- Job: keep a motor's winding from touching the circuit board under it, and cover the tips of four mounting screws that may rise into the board at radius 9.
- Board: 29.5 mm across, with a 13.8 mm bore that has a flat 6.15 mm from the axis, at 0°.
- Through the bores of board and ring: the motor's fixed carrier, 13.7 mm across, with its flat 6.1 mm from the axis. The board slides down over it with the ring already on.
- Above: the fixed coils, 0.6 mm over the board; further out a rotor's rim turns 1.6 mm over it.
- Sensors, 1.1 mm high, at 90°, 210° and 330°. With its capacitor each takes a soldered patch 5 mm wide, from radius 10.2 outward. The patch's centre lies 0.8 mm off the sensor's line: clockwise at 90° and 210°, anticlockwise at 330°.
- Four soldered pins, 0.4 mm square, at radius 10.95 and ±15° and ±75°.
- Up to 95 °C for a minute.
- 100,000 a year.

Only a thin electrical barrier is asked for, so a film will do: white self-adhesive PET, 0.25 mm thick, cut in one stroke on a steel-rule die. It leaves 0.35 mm under the coils.

The ring is 28.5 mm across, 0.5 mm inside the board's edge all round. Its 14.6 mm bore has a flat on the same side as the board's, 6.55 mm from the axis, so it shows which way round it goes. Bore and flat both clear the carrier by 0.45 mm: the die's cut and the sticking can each be some 0.2 mm out, and the board has 0.05 mm of play on the carrier. A 14 mm bore with its flat at the board's 6.15 mm would leave only 0.15 mm round and 0.05 mm at the flat, so the film's edge could catch on the carrier and peel. Nothing is cut at radius 9, because the film has to cover the screw tips there.

Three notches, 6 mm wide and open to the rim, start at radius 9.7 and are set 0.8 mm aside like the patches. That leaves 0.5 mm round the solder. The pins get 1.8 mm holes, wide enough for a square pin and some solder. The pins at 75° and -15° fall inside notches, so only two of the holes show as such.

The part in OpenSCAD (millimetres):

```openscad
// Insulating ring. Keeps the winding off the board's tracks and the screws' tips, and is notched round the sensors.

$fn = 192;

TEETH = 12;
FIRST_TOOTH = -75;  // it carries the star point; from it on, two teeth are wound right and two left in turn
PHASE_TEETH = [[2, 7, 8, 13], [3, 4, 9, 10], [5, 6, 11, 12]];  // U, V, W; each wire starts at its first tooth's terminal
COIL_TO = 10.3;
RING_BORE = 14.6;  // with its flat 0.45 clear of the carrier, for the errors of die and sticking and the board's play
POST_T = 1.3;
FLAT_X = 6.55;
RING_D = 28.5;
RING_T = 0.25;
NOTCH_W = 6;
NOTCH_ASIDE = 0.8;
SENSORS = [[90, -1], [210, -1], [330, 1]];  // angle, side
NOTCH_FROM = 9.7;
PIN_WINDOW = 1.8;
TAB_R = 0.5;

TOOTH_PITCH = 360 / TEETH;
POST_R = COIL_TO + POST_T / 2;
TERMINALS = concat([for (teeth = PHASE_TEETH) FIRST_TOOTH + TOOTH_PITCH * teeth[0]], [FIRST_TOOTH]);

// A round hole with a flat on the same side as the board's.
module keyed_hole(d) {
    intersection() {
        circle(d = d);
        translate([FLAT_X - d, -d]) square([d, 2 * d]);
    }
}

module notch() {
    offset(r = TAB_R) offset(delta = -TAB_R)
        translate([0, -NOTCH_W / 2]) square([RING_D, NOTCH_W]);
}

module pin_windows() {
    for (angle = TERMINALS)
        rotate(angle) translate([POST_R, 0]) circle(d = PIN_WINDOW);
}

linear_extrude(RING_T)
    difference() {
        circle(d = RING_D);
        keyed_hole(RING_BORE);
        for (sensor = SENSORS)
            rotate(sensor[0]) translate([NOTCH_FROM, sensor[1] * NOTCH_ASIDE]) notch();
        pin_windows();
    }
```
